- Closes the open underside of a small welding tractor's cast chassis, against flux dust and fingers. It comes off for service.
- Datum: the casting's lower rim. Above it is a machined recess 463 by 217 mm and 17 mm deep, with 5.5 mm corner radii.
- Six M4 pan-head screws enter from outside, through 4.5 mm holes in the recess wall, 9 mm above the rim. Four are on the long sides, 79 mm either side of the middle, and one is at the middle of each short side.
- Gear teeth turn 6 mm above the rim near one end.
- The floor is 12 mm below the rim. Leave at least 8 mm of air.
- Load: its own weight, and knocks when the tractor is set down.
- 200 a year.

The screws come in sideways, so the cover needs upright edges that carry the threads. That makes it a tray: 1.9 mm DC01, laser-cut and folded on four sides.

Over the lips it measures 462 by 216 mm, 1 mm less than the recess each way. A tray of the recess's own size would leave no room for the scatter of folding, some 0.3 mm, or for the coat, some 0.15 mm over both sides, and the flat does not give at the bends. The lips are folded square, but the 1 mm also leaves room for lips that come out 1° open, which adds 0.5 mm over both sides. The cover goes in and comes out by hand. Nothing firm grips it there, so hold it until the first screws are in, and start all six before any is tightened. A slit of some 0.4 mm a side stays round the lips; dust would have to climb 16 mm through it. The lips stand 17.8 mm high from the underside. Their holes are 5.4 mm for M4 clinch nuts, since 1.9 mm of sheet holds under three turns of M4.

The lips stop 6 mm short of the flat's corners. They clear the recess's radii there, and no corner needs welding. But that leaves each corner open, 8 mm wide between the flat and the recess: too narrow for a finger, yet it would let flux dust in. So after coating, a plug of silicone foam, 12 mm square and 15 mm high, is glued between the lips' ends in each corner. From there to the recess's walls is 10.3 mm each way, so the foam is squeezed and closes the corner.

The flat hangs 2 mm below the rim. This leaves 10 mm to the floor and 6 mm inside to the gear. Powder coat follows, with the screw holes masked.

The part in CadQuery (millimetres):

```python
"""Bottom cover. A tray whose lips stand in the chassis's rebate. Z runs up from the floor; the casting's rim is at z = 12."""

import math
import cadquery as cq

CHASSIS_L, CHASSIS_W = 472, 226  # at the open underside
COVER_Z, COVER_T, COVER_LIP, COVER_SCREW_X, COVER_SCREW_Z, COVER_CORNER = 10, 1.9, 14, 79, 21, 6  # a glued plug of foam closes each corner
REBATE_WALL, COVER_GAP = 4.5, 0.5  # the gap, on each side, is for the scatter of folding and the coat
CLINCH = {4: (5.4, 7.9)}


def folded(plane, t, r, straight):
    """Section of a sheet that leaves the plane's origin along its X and folds square toward its Y, with a straight leg."""
    c = math.sqrt(0.5)
    return (
        plane.moveTo(0, 0)
        .threePointArc(((r + t) * c, (r + t) * (1 - c)), (r + t, r + t))
        .line(0, straight)
        .line(-t, 0)
        .line(0, -straight)
        .threePointArc((r * c, r + t - r * c), (0, t))
        .close()
    )


COVER_FLAT = [size / 2 - REBATE_WALL - COVER_GAP - 2 * COVER_T for size in (CHASSIS_L, CHASSIS_W)]

x, y = COVER_FLAT
cover = (
    cq.Workplane("XY", origin=(0, 0, COVER_Z))
    .box(2 * x, 2 * y, COVER_T, centered=(True, True, False))
    .edges("|Z")
    .chamfer(COVER_CORNER)
)

for reach, half, turn in ((x, y, 0), (y, x, 90)):
    plane = cq.Workplane("XZ", origin=(reach, 0, COVER_Z))
    lip = folded(plane, COVER_T, COVER_T, COVER_LIP).extrude(half - COVER_CORNER, both=True)
    for angle in (turn, turn + 180):
        cover = cover.union(lip.rotate((0, 0, 0), (0, 0, 1), angle))

side_screws = (
    cq.Workplane("XZ", origin=(0, 0, COVER_SCREW_Z))
    .pushPoints([(-COVER_SCREW_X, 0), (COVER_SCREW_X, 0)])
    .circle(CLINCH[4][0] / 2)
    .extrude(CHASSIS_W / 2, both=True)
)
end_screws = (
    cq.Workplane("YZ", origin=(0, 0, COVER_SCREW_Z))
    .circle(CLINCH[4][0] / 2)
    .extrude(CHASSIS_L / 2, both=True)
)

result = cover.cut(side_screws).cut(end_screws)
```
